One pin in each toy, 200,000 a year, links the left and right halves of an output shaft so that the discs they drive stay in phase, and carries a loose gear with a 2.15 mm bore between them. From the middle of the case, the gear reaches from 0.9 mm on the left to 5.55 mm on the right; the acetal shaft halves begin 0.15 mm beyond it on each side and hold the discs' axles from 12.8 mm outward. Up to 29 N mm must pass from one half to the other, and each disc may press sideways with 5 N at 33.7 mm, against case bearings centred 8.95 mm from the middle.

Between the shaft halves the pin alone holds the shaft straight. Each disc bends it with 5 x 24.75 = 124 N mm, which calls for steel: even if the pin bore it all at its flats, the stress would be about 230 MPa, low for hard-drawn wire.

At 2 mm the wire is the journal for the loose gear as drawn, with 0.15 mm of play. It is cut to 23 mm, so each end lies 11.5 mm from the middle.

A round press fit could creep under torque and let the discs drift apart. So each end has two flats, 1.4 mm apart and 4.3 mm long, and the flats of both ends lie in line. At 29 N mm they press on the acetal with about 23 MPa at their edges. Chamfers of 0.2 mm lead the pin into its seats. Heading suits the quantity, forming the flats without cutting.

The part in build123d (millimetres):

```python
"""Output pin; z = 0 is its left end, 11.5 mm left of the middle of the case, and z runs to the right."""

from build123d import *

PIN_D = 2
PIN_CHAMFER = 0.2
OUTPUT_PIN_L = 23
KEY_FLATS = 1.4
KEY_L = 4.3
LOW = (Align.CENTER, Align.CENTER, Align.MIN)
length = OUTPUT_PIN_L
keyed = True

with BuildPart() as p:
    Cylinder(PIN_D / 2, length, align=LOW)
    chamfer(p.edges().filter_by(GeomType.CIRCLE), PIN_CHAMFER)
    if keyed:  # the flats of both ends lie in line
        with Locations((0, 0, 0), (0, 0, length)), GridLocations(1, KEY_FLATS + PIN_D, 1, 2):
            Box(PIN_D, PIN_D, 2 * KEY_L, mode=Mode.SUBTRACT)

result = p.part
```
